- Two per robot, 24 a year: each tells a fixed inductive switch that the lifting column is near one end of its stroke.
- The switch's face stands 4 mm from the column's flat aluminium side. It detects steel at 2 mm and aluminium at 0.8 mm.
- Datum: the cam's centre on the column. M3 threads lie 5.5 mm above and below it, in a 3 mm wall.
- The column's front edge is 7 mm in front of the datum, and the switch reaches back as far as the datum.
- When the column stops at its upper end, the datum is 4 mm below the middle of that end's switch; at its lower end, 7 mm above.
- It must trip 5 to 8 mm before the mechanical end and stay tripped until the column stops.
- Passing speed is up to 0.3 m/s, and nothing may touch the switch.

The switch has to see this piece and ignore the aluminium behind it, so it is steel: S235, laser-cut from 3 mm sheet and blackened. With 3 mm of thickness the gap is 1 mm, half the detecting distance. At 2 mm thick the gap would be 2 mm, right at the switch's limit.

The two M3 screws are countersunk because ordinary heads would hit the switch. Screws 6 mm long pass through the cam and fill the 3 mm column wall.

The height of 24 mm puts the edge 12 mm from the centre. The switch trips about when this edge passes its middle: 12 - 4 = 8 mm before the upper end, and 12 - 7 = 5 mm before the lower. After tripping, the column can travel the remaining 8 or 5 mm with the cam still in front of the switch. The width of 14 mm ends flush with the column's front edge. Corners are rounded by 1 mm.

The part in CadQuery (millimetres):

```python
"""Switch cam, drawn lying flat: y runs along the column's height, and z points out of its side."""

import cadquery as cq

CLEAR = {2.5: 2.9, 3: 3.4, 4: 4.5, 5: 5.5, 6: 6.6}


def row(count, pitch, middle=0):
    return [middle + (k - (count - 1) / 2) * pitch for k in range(count)]


CAM = (14, 24, 3)
CAM_SCREWS = row(2, 11)


def countersunk(face, spots):
    """For ISO 10642 M3."""
    return face.pushPoints(spots).cskHole(CLEAR[3], 6.72, 90)


CAM_SPOTS = [(0, y) for y in CAM_SCREWS]

cam = (
    cq.Workplane("XY")
    .box(*CAM, centered=(True, True, False))
    .edges("|Z")
    .fillet(1)
)
cam = countersunk(cam.faces(">Z").workplane(origin=(0, 0, CAM[2])), CAM_SPOTS)

result = cam
```
